Guides light from a ring of lamps into a robot's glowing eye, so that the ring looks even and its colour stays out of the middle.

- Datum: eye axis, front face of the lamp board.
- Twelve colour lamps, evenly spaced at 29 mm radius, the first on the x axis.
- One amber lamp lights a 5 mm dot, 19 mm from the axis; the two colours must not mix.
- Opal light ring: its flat back is 7 mm ahead of the board, 73 mm outside, with a 46 mm bore that is free for 5 mm. It glows outside 52 and inside 68 mm diameter.
- The board is screwed down towards the ring, onto two 6 mm bosses on the x axis, 41 mm from the eye axis. They stop it 7 mm behind the ring, so it presses only on what is higher than that.
- Indoors, lamps of a few watts in all, no outside load.
- Two eyes per kiosk, 400 pieces a year.

Two thin walls joined by a few bridges are simple to print, and 400 a year hardly pay for a mould. Sintered PA12 is white as it comes, so the sides that face the colour lamps throw the light forward without paint.

The outer wall runs from 68 to 73 mm diameter and is 7 mm high. It fills the space between board and ring, so it cannot fall out. The bosses take the pull of the board's screws, though, so nothing surely clamps it, and without its ribs a print that comes out a little low could turn.

The inner wall is 11.5 mm high. Its last 4.5 mm enter the ring's 46 mm bore with 0.25 mm of play all round, which centres the piece; a 0.4 mm chamfer leads it in. Its own bore is 43 mm, so the amber dot, which reaches 21.5 mm from the axis, stays inside.

Height and paint keep the colours apart. Ahead of a 10 mm wall, the last 2 mm of the ring's free bore would lie bare and glow into the middle; 11.5 mm leaves a slit of 0.5 mm, for the print's error. The inner wall is 1.25 mm thick, and white PA12 that thin lets light through, so its bore and its front end, which would glow beside the dot, are painted opaque black, with the rest masked. What still comes through the slit falls mostly on that black.

Three spokes, 1.6 mm wide, join the walls. They stand midway between lamps and fill only the top 3 mm, so light passes under them and they cast little shadow. But nothing sets the angle of a plain round piece: turned by 15 degrees, all three would lie over lamps. So the outer wall has two ribs, one each side of the x axis, 7 mm apart and reaching out to 41 mm from the eye axis, which straddle one of the board's bosses. With 0.5 mm of play at the boss and 0.25 mm in the ring's bore, the piece can turn by about 1 degree. Either boss will do, as half a turn also puts the spokes midway between lamps.

The model, in OpenSCAD:

```openscad
// Light baffle. Two walls lead the lamps' light into the eye ring; the inner one centres in its bore.

$fn = 180;

EYE_D = 68;
EYE_FLANGE_D = 73;
EYE_BORE = 46;
BAFFLE_H = 7;
EYE_LAMPS = 12;
EYE_SCREW_X = 41;
RIB_GAP = 7;
RIB_T = 1.5;

SPOKE_T = 1.6;
SPOKE_H = 3;
CHAMFER = 0.4;

module outer_wall() {
    rib_l = EYE_SCREW_X - EYE_D / 2 - 1;
    linear_extrude(BAFFLE_H) {
        difference() {
            circle(d = EYE_FLANGE_D);
            circle(d = EYE_D);
        }
        for (s = [-1, 1])  // ribs that straddle a boss and set the angle
            translate([EYE_SCREW_X - rib_l, s * (RIB_GAP + RIB_T) / 2 - RIB_T / 2])
                square([rib_l, RIB_T]);
    }
}

module spokes() {  // spokes, midway between lamps and above their level
    for (i = [0:2])
        rotate(180 / EYE_LAMPS + i * 120)
            translate([EYE_BORE / 2 - 1, -SPOKE_T / 2, BAFFLE_H - SPOKE_H])
                cube([(EYE_D - EYE_BORE) / 2 + 2, SPOKE_T, SPOKE_H]);
}

module inner_wall() {
    r = EYE_BORE / 2 - 0.25;
    bore_r = EYE_BORE / 2 - 1.5;  // painted opaque black, like the wall's front end
    h = BAFFLE_H + 4.5;  // ends 0.5 short of the free bore's end
    rotate_extrude()
        polygon([
            [bore_r, 0],
            [r, 0],
            [r, h - CHAMFER],
            [r - CHAMFER, h],
            [bore_r, h]
        ]);
}

union() {
    outer_wall();
    spokes();
    inner_wall();
}
```
